- Lever under a drone's control surface, through which a servo's pushrod swings it.
- Datum: the edge where the surface's sloping nose meets its flat underside.
- The horn is fixed to that underside, which is 0.8 mm polycarbonate, behind the edge.
- The pushrod's ball link is on an M2 stud, 6 mm long below its seat and secured by a nut. The stud's hole must lie 5 mm ahead of the edge and 11 mm below the underside. The ball's centre is 4 mm from the stud's seat.
- Rod force: 62 N when the servo stalls, either way; normally far less. It runs along the underside when the surface is in line; the surface swings up to 25° up or down.
- Outdoors, -10 to 60 °C.
- 800 a year: the same horn serves all four surfaces.

Thin polycarbonate shouldn't be drilled for a lever that reverses all day, so the horn is bonded. Its foot is 16 x 24 mm and 1.5 mm thick, and starts 2 mm behind the edge. The stall force acts 11 mm below it and 19 mm ahead of its middle. With the surface 25° up, it passes that middle at 11 × cos 25° + 19 × sin 25° = 18 mm: 62 × 18/(16 × 24²/6) = 0.73 MPa at the ends of the bond, and 0.8 MPa with the straight pull of 62 × sin 25°/(16 × 24) = 0.07 MPa.

The blade is 4 mm thick and leans forward from a 22 mm root to the stud. Blade and 1.6 mm nut take 5.6 mm of the stud's 6 mm thread. The foot lies evenly to both sides of the blade, so the same horn suits left and right surfaces.

The critical load is sideways, because the ball stands 4 + 2 = 6 mm off the blade's middle. A 10 mm eye surrounds the 2.2 mm hole, which leaves 7.8 x 4 mm at the narrowest: 62 × 6/(7.8 × 4²/6) = 18 MPa, and that only at stall. Sintered PA12 holds about 48 MPa at room temperature but only some 30 MPa at 60 °C. A 3 mm blade with a 7.2 mm eye would leave 5 x 3 mm and could break in the heat, at 62 × 5.5/(5 × 3²/6) = 45 MPa.

Sintering makes foot and blade in one piece.

The part in CadQuery (millimetres):

```python
"""Horn."""

import cadquery as cq

HORN_BALL = (5, -11)

HORN_T = 4  # with the wide eye, it bears the servo's stall at 60 °C

plate = cq.Workplane("XY").box(16, 24, 1.5, centered=False).translate((-8, -26, -1.5))

web = (
    cq.Workplane("YZ")
    .polyline([
        (-2, -1),
        (-24, -1),
        (HORN_BALL[0] - 2.1, HORN_BALL[1] - 4.5),
        (HORN_BALL[0] + 2.1, HORN_BALL[1] + 4.5),
    ])
    .close()
    .extrude(HORN_T / 2, both=True)
)
eye = cq.Workplane("YZ").moveTo(*HORN_BALL).circle(5).extrude(HORN_T / 2, both=True)
bore = cq.Workplane("YZ").moveTo(*HORN_BALL).circle(1.1).extrude(HORN_T, both=True)

horn = plate.union(web.union(eye).cut(bore))

result = horn
```
